- Keeps rain and spray out of a boat where a receiver's mount is screwed through the deck.
- Above it: a flat aluminium foot, 74 across.
- Below it: a flat plastic deck.
- Gap between the two when tightened: 0.8 mm.
- Through it, from the foot's axis: four M5 screws on radius 29, at 45 degrees to the boat's length, in 5.5 mm holes; and an M12 cable gland 27 mm aft, whose thread reaches 2 mm below the foot. The deck's hole there is 12.5 mm.
- The mount must not rock in use.
- Full sun, fresh water, frost in storage.
- One a boat, 120 boats a year.

EPDM stands sun, water and frost. I take 1 mm sheet. The 0.8 mm gap asks for a squeeze of 20 %, which the screws can't give: solid rubber yields only by bulging at its edges, and this disc has 12.4 times as much face as free edge. With a modulus of 3 MPa it resists like 3 x (1 + 2 x 12.4²) = 930 MPa. Four M5 screws at 4 kN each press it with 16,000 / 4,106 = 3.9 MPa, and squeeze it by about 0.4 %. That pressure is ample against rain and spray, but the foot stands 0.2 mm higher than the brief's gap has it. To meet that gap the sheet must be 0.8 mm thick, not 1 mm as drawn: the screws press it just as hard, and it yields even less. Tighten the screws to 4 N m, and don't try to pull 1 mm sheet down to 0.8 mm. Thicker rubber would seal as well but let the mount rock.

The outline matches the foot at 74 mm, so no edge sticks out to catch dirt. The water's likeliest way in is down the screws, because their holes in foot and deck have play. I cut the gasket's holes to 4.8 mm, so that the rubber grips each 5 mm screw. It grips only the crests of the thread, and water can still wind down the groove between them, so the screws also go in with sealant. The hole for the gland is 12.5 mm, like the deck's, and the thread passes without dragging the rubber down.

A laser cuts the disc from sheet. For 120 a year that saves a die.

The model, in build123d:

```python
"""Foot gasket."""

import math
from build123d import *

GASKET_T = 1
GASKET_GRIP = 0.2
FOOT_D = 74
FOOT_SCREW_R = 29
FOOT_GLAND_Y = 27


def polar(r, count, start=0):
    return [(r * math.cos(a), r * math.sin(a)) for a in (math.radians(start + 360 * k / count) for k in range(count))]


FOOT_SCREWS = polar(FOOT_SCREW_R, 4, 45)
d = FOOT_D
thickness = GASKET_T
screw_hole = 5 - GASKET_GRIP
lead_hole = 12.5

with BuildPart() as disc:
    with BuildSketch():
        Circle(d / 2)
        with Locations(*FOOT_SCREWS):
            Circle(screw_hole / 2, mode=Mode.SUBTRACT)
        with Locations((0, FOOT_GLAND_Y)):
            Circle(lead_hole / 2, mode=Mode.SUBTRACT)
    extrude(amount=thickness)

result = disc.part
```
